This is one of the two side plates that clamp the gear motor in a child's crawling robot kit and carry it from a hinge at the top down to a wheel axle. Measured from the hinge centre, along the plate and then across it, it meets a 2 mm hinge shaft at (0, 0), a turning 5.4 mm output shaft at (26.5, 0), two M3 bolts at (47, ±8.75), and a 2 mm axle at (92, -8) that turns in it. The gearbox lies flat against it, 22.6 mm wide, with a hook of 2.2 × 4.8 mm standing 0.9 mm proud at (58.9, 0). Another frame's plate swings past 3 mm outside the gearbox face. The axle may push across the plate with 3 N; a child fits it with a screwdriver, and we need 50,000 a year.

Everything this plate touches lies in one plane, so it is a flat piece, laser-cut from 2.5 mm plywood. That leaves 0.5 mm to the plate swinging past and needs no tool.

The strip is 22.6 mm wide, like the gearbox. At that width only 0.95 mm of wood would stand outside each bolt hole, so a lobe of 4 mm radius round each bolt brings it to 2.4 mm. At this section the 3 N on the axle, 45 mm away, gives less than 1 MPa.

Shaft and axle run directly in 2.25 mm holes. The output shaft passes a 7.5 mm hole without touching, and the hook drops into a slot of 2.8 × 5.4 mm. A second axle hole at (92, 8) makes the plate symmetrical about its length, so a child can't fit it the wrong way round. The head is round and the foot's corners have a 1.5 mm radius.

CAD program (FreeCAD, mm):

```python
"""Slot plate."""

import math

import FreeCAD as App
import Part
from FreeCAD import Vector

CRANK_U = 26.5  # hinge to gearbox output
AXLE_U, AXLE_V = 92, -8
PLY = 2.5
PLATE_W, PLATE_END, FOOT_R = 22.6, 95.5, 1.5
HEAD_R, HEAD_U, HEAD_BLEND = 12.4, 7.2, 7
RUN_HOLE = 2.25
OUTPUT_HOLE = 7.5
LOBE_R, BOLT_HOLE = 4, 3.2
SLOT_L, SLOT_W = 2.8, 5.4
BOLT_X = 20.5
BOLT_PITCH = 17.5
HOOK_X = 32.4
BOLT_U = CRANK_U + BOLT_X


def disc(u, v, r):
    return Part.makeCylinder(r, PLY, Vector(u, v, 0))


def arc(u, v, r, start, end):
    return Part.makeCircle(r, Vector(u, v, 0), Vector(0, 0, 1), start, end)


def plate_blank():
    """The plain strip: round head, square foot, hinge hole and two axle holes."""
    side = PLATE_W / 2
    foot_u, foot_v = PLATE_END - FOOT_R, side - FOOT_R
    # the blends touch the head from inside and the long sides
    blend_v = side - HEAD_BLEND
    blend_u = HEAD_U - math.sqrt((HEAD_R - HEAD_BLEND) ** 2 - blend_v ** 2)
    angle = math.degrees(math.atan2(blend_v, blend_u - HEAD_U))
    outline = Part.Wire([
        Part.makeLine(Vector(blend_u, -side, 0), Vector(foot_u, -side, 0)),
        arc(foot_u, -foot_v, FOOT_R, 270, 360),
        Part.makeLine(Vector(PLATE_END, -foot_v, 0), Vector(PLATE_END, foot_v, 0)),
        arc(foot_u, foot_v, FOOT_R, 0, 90),
        Part.makeLine(Vector(foot_u, side, 0), Vector(blend_u, side, 0)),
        arc(blend_u, blend_v, HEAD_BLEND, 90, angle),
        arc(HEAD_U, 0, HEAD_R, angle, 360 - angle),
        arc(blend_u, -blend_v, HEAD_BLEND, 360 - angle, 270),
    ])
    blank = Part.Face(outline).extrude(Vector(0, 0, PLY))
    for u, v in ((0, 0), (AXLE_U, AXLE_V), (AXLE_U, -AXLE_V)):
        blank = blank.cut(disc(u, v, RUN_HOLE / 2))
    return blank


def motor_plate_blank():
    blank = plate_blank()
    bolts = ((BOLT_U, BOLT_PITCH / 2), (BOLT_U, -BOLT_PITCH / 2))
    blank = blank.multiFuse([disc(u, v, LOBE_R) for u, v in bolts]).removeSplitter()
    for u, v in bolts:
        blank = blank.cut(disc(u, v, BOLT_HOLE / 2))
    return blank.cut(disc(CRANK_U, 0, OUTPUT_HOLE / 2))


# room for the gearbox's hook
slot = Part.makeBox(SLOT_L, SLOT_W, PLY,
                    Vector(CRANK_U + HOOK_X - SLOT_L / 2, -SLOT_W / 2, 0))
plate = motor_plate_blank().cut(slot)

result = plate
Part.show(result)
```
